We need the plate that closes the top of a trenching bucket and carries its two hanging ears. Datum is the front corner of the mouth, on this plate's underside, with distances running back along it.

- Two side walls, 312 mm apart inside and 332 over their outsides, end in the plane of the underside.
- The wrapper's back comes up squarely, its outer face at 504.
- A folded beam meets the underside at 6 and again at 205. The line of its front face passes through the datum.
- Two ears, 20 mm thick, stand on top, centred 146 mm either side of the middle, from the front corner back to 450. Each has a toe that turns down round the front corner and is welded to the beam's front face.

In the worst case one ear pulls up with 100 kN near the front and pushes down with 95 kN near the back. Welders must reach every seam. Quantity: 600 a year.

A plain rectangle does this job: 508 × 320 mm, laser cut from 10 mm S355. The ears' outer faces line up with the walls' inner faces, so the plate passes the load down beside itself and doesn't have to span the bucket. It needs no harder steel for that.

The outline is set by the welds. At 320 mm wide, the plate covers 4 mm of each wall's edge and stops 6 mm short of the outside, which leaves an open corner for the weld to fill. The front edge sits 5 mm behind the datum, which leaves another open corner with the beam, and the weld there fills out to a round. The rear edge ends at 513, 9 mm past the wrapper, as a ledge for the outer fillet.

There are no holes and no bends.

The part in CadQuery (millimetres):

```python
"""Top plate. x runs back from its front edge, which lies 5 mm behind the datum; the underside is on z = 0."""

import cadquery as cq

WIDTH = 356
CUTTER_T = 12
SHELL_W = WIDTH - 2 * CUTTER_T
SEAM = 6  # the plate stands in this far from the walls' outsides, which leaves open corners for the weld to fill
TOP_T = 10
TOP_L = 508

result = cq.Workplane("XY").box(
    TOP_L, SHELL_W - 2 * SEAM, TOP_T, centered=(False, True, False)
)
```
